This nut closes the collet that grips the bit in a small drill's spindle. Datum: the spindle's end face; forward is towards the bit.

- Spindle thread: 3/8-24 UNF, 12.5 mm long from the end face.
- The collet's 7 mm head stands out of the spindle. Its front shoulder is a 118° cone, from 7 mm across at 4 mm forward to 4.6 mm across at 4.7 mm forward. A 4.6 mm neck goes on to 6.5 mm.
- The nut pushes on that cone only, and centrally.
- Users spin it on by hand, then nip it up with a light spanner, about 2 N m.
- Turns at up to 8,600 rpm close to the fingers: balanced, nothing sticking out.
- Chips, oily hands. Yearly need: 8,000.

The collet's 118° shoulder matches an ordinary drill point, so the bottom of the tapping hole can do the pushing. I drill 8.5 mm, tap 3/8-24 for 10.5 mm and leave the drill's cone as the seat. A 5 mm hole through the front clears the collet's 4.6 mm neck.

The nut is turned from free-cutting steel, 14 mm across and 16 mm long, and blackened. About 9 mm of it overlaps the spindle's thread, about eight pitches.

The rear has a straight knurl for fingers, the front two flats 12 mm apart for the spanner. A shallow groove between them gives the knurl a clean end. Flats and knurl are symmetrical, for balance. Tightened to 2 N m, the nut pulls with about 2,000 / (0.2 × 9.5) = 1,050 N. Over the 53 mm² left between groove and thread that is at most 20 MPa. The nose tapers to 9 mm, so the user can see the bit.

The model, in CadQuery:

```python
"""Collet nut.

z = 0 is the nut's front face and z points back, away from the bit.
With the nut in place, the spindle's end face is at z = 7.
"""

from math import radians, sqrt, tan
import cadquery as cq

NOSE_D = 9.525
NUT_D = 14
NUT_L = 16
NUT_BORE = 8.5
NUT_DEPTH = 12.5
NUT_AF = 12


def slope(angle):
    return tan(radians(angle))


def turned(outline):
    """A solid of revolution about z from (diameter, z) corners."""
    points = [(0, outline[0][1]), *[(d / 2, z) for d, z in outline if d], (0, outline[-1][1])]
    return cq.Workplane("XZ").polyline(points).close().revolve(360, (0, 0), (0, 1))


def tapped(top, d, pitch, thread, depth):
    """A blind tapped hole, down from z = top."""
    core = d - pitch
    outline = [(d, 0), (d, thread), (core, thread), (core, depth), (0, depth + core / 2 / slope(59))]
    return turned([(w, top - z) for w, z in outline])


NUT = [(9, 0), (11.5, 3), (NUT_D - 1, 3), (NUT_D, 3.5), (NUT_D, 8.3), (NUT_D - 1.4, 8.3), (NUT_D - 1.4, 9.5), (NUT_D, 9.5), (NUT_D, NUT_L - 0.5), (NUT_D - 1, NUT_L)]
NUT_THREAD = 10.5

# spanner flats
flats = cq.Workplane("XY").rarray(1, NUT_AF + 4, 1, 2).rect(NUT_D, 4).extrude(NUT[4][1])

# straight knurl
knurl = (
    cq.Workplane("XY", origin=(0, 0, 9.5))
    .polarArray(NUT_D / 2 + 0.05, 0, 360, 36)
    .polygon(4, 0.45 * sqrt(2))
    .extrude(NUT_L)
)

nut = (
    turned(NUT)
    .cut(tapped(NUT_L, NOSE_D, NOSE_D - NUT_BORE, NUT_THREAD, NUT_DEPTH))
    .cut(cq.Workplane("XY").circle(2.5).extrude(NUT_L))
    .cut(flats)
    .cut(knurl)
)

result = nut
```
